To trap the right elbow of a toy robot, the forearm needs a separate inner cheek, pushed on by hand after the upper arm is in place. All depths run from the robot's middle and other distances from the elbow axis. The forearm meets the cheek at depth 26 mm, offering two 2 mm gripping pegs, 3 mm long, at 6.2 mm ahead and 1.6 mm below, and at 6.4 mm ahead and 4.7 mm below. At 8.6 mm ahead its nose begins, with an inner face at depth 20.7 mm that the cheek should continue. The upper arm's prong carries a 2.34 mm pin that reaches in from depth 24.6 to about 23.2 mm. The prong must be squeezed back to 24.6 mm from a free position 0.15 mm nearer the middle, to brake the joint over 204°. Yearly need: 200,000.

The prong is the spring, so the cheek has to be the stiff side of the brake. Its wall at the elbow is 1.8 mm thick, from 24.6 to 22.8 mm, and its face pushes the prong back by the required 0.15 mm. A 2.4 mm hole right through the wall takes the pin with 0.06 mm of play.

Ahead of the elbow the fork's room ends and the cheek becomes solid out to the seam. Its inner face slopes from 22.8 to 20.7 mm, which meets the forearm's nose flush and makes depth for the peg holes. These are 3.2 mm deep, so the 3 mm pegs cannot bottom before the seam closes, and about 1 mm of wall hides their ends.

The elbow end is rounded to 4.1 mm about the axis. The piece is moulded in ABS, with the parting stepping from the seam to the elbow's face, and every hole lies along the mould's opening.

The part in CadQuery (millimetres):

```python
"""Right forearm cheek."""

import math
import cadquery as cq

DRAFT = math.tan(math.radians(1))
LEAD_IN = 0.3
PEG = 2.0
ELBOW_PIN = 2.4
ELBOW_GAP = (24.6, 29.4)
ELBOW_R = 4.1
FOREARM_SEAM, FOREARM_STEP = 26, -8.6
FOREARM = [(ELBOW_R, ELBOW_R, ELBOW_R - 0.1), (-2.4, ELBOW_R, 3.5), (-4.6, 2), (FOREARM_STEP + 0.1, -0.7), (FOREARM_STEP - 0.2, -0.3), (-16.6, -0.3, 2),
           (-19.5, -1.3, 0.4), (-19.9, -5.6, 0.6), (-15, -7.2, 2), (-7, -7.2, 2), (-3, -ELBOW_R), (ELBOW_R, -ELBOW_R, ELBOW_R - 0.1)]
ELBOW_FORK = [(6, 6), (-5.4, 6), (-3.6, 0), (-3.6, -8), (6, -8)]
CHEEK_PLAN = [(27, 5), (22.8, 5), (22.8, -2), (20.7, FOREARM_STEP - 0.1), (27, FOREARM_STEP - 0.1)]
CHEEK_PEGS = [(-6.2, -1.6), (-6.4, -4.7)]
CHEEK_PEG_L = 3


def sketch(x, corners):
    """A side outline from its corners, each rounded by its own radius."""
    spots = [cq.Vector(c[0], c[1]) for c in corners]
    outline = cq.Workplane("YZ", origin=(x, 0, 0))
    for k, corner in enumerate(corners):
        here = spots[k]
        ends = [here]
        if len(corner) == 3:
            back = (spots[k - 1] - here).normalized()
            on = (spots[(k + 1) % len(spots)] - here).normalized()
            half = back.getAngle(on) / 2
            run, rise = corner[2] / math.tan(half), corner[2] / math.sin(half) - corner[2]
            ends = [here + back * run, here + (back + on).normalized() * rise, here + on * run]
        if k == 0:
            outline = outline.moveTo(ends[0].x, ends[0].y)
        else:
            outline = outline.lineTo(ends[0].x, ends[0].y)
        if len(ends) == 3:
            outline = outline.threePointArc((ends[1].x, ends[1].y), (ends[2].x, ends[2].y))
    return outline.close().val()


def inset(corners, by):
    """The counterclockwise outline moved inward by so much."""
    spots = [cq.Vector(c[0], c[1]) for c in corners]
    moved = []
    for k, corner in enumerate(corners):
        a, b = (spots[k] - spots[k - 1]).normalized(), (spots[(k + 1) % len(spots)] - spots[k]).normalized()
        spot = spots[k] + cq.Vector(-a.y - b.y, a.x + b.x) * (by / (1 + a.dot(b)))
        moved.append((spot.x, spot.y, *(r - by for r in corner[2:])))
    return moved


def pad(corners, start, end):
    """A drafted extrusion, widest at its start."""
    lean = abs(end - start) * DRAFT
    body = cq.Solid.makeLoft([sketch(start, corners), sketch(end, inset(corners, lean))], True)
    return cq.Workplane(obj=body)


def bore(at, d, mouth, end):
    """A straight hole with a lead-in at its mouth."""
    lead = LEAD_IN / 2
    return (
        cq.Workplane("XY", origin=(0, *at))
        .polyline([(mouth + lead, 0), (mouth + lead, d / 2 + 2 * lead), (mouth - lead, d / 2), (end, d / 2), (end, 0)])
        .close()
        .revolve(360, (0, 0, 0), (1, 0, 0))
    )


outline = [*FOREARM[:4], (FOREARM_STEP + 0.1, FOREARM[-3][1]), *FOREARM[-3:]]
cheek = (
    pad(outline, FOREARM_SEAM, 20)
    .intersect(cq.Workplane("XY", origin=(0, 0, -8)).polyline(CHEEK_PLAN).close().extrude(13))
    .cut(pad(ELBOW_FORK, FOREARM_SEAM + 1, ELBOW_GAP[0]))
    .cut(bore((0, 0), ELBOW_PIN, ELBOW_GAP[0], 20))
)
for at in CHEEK_PEGS:
    cheek = cheek.cut(bore(at, PEG, FOREARM_SEAM, FOREARM_SEAM - CHEEK_PEG_L - 0.2))

result = cheek.mirror("YZ")
```
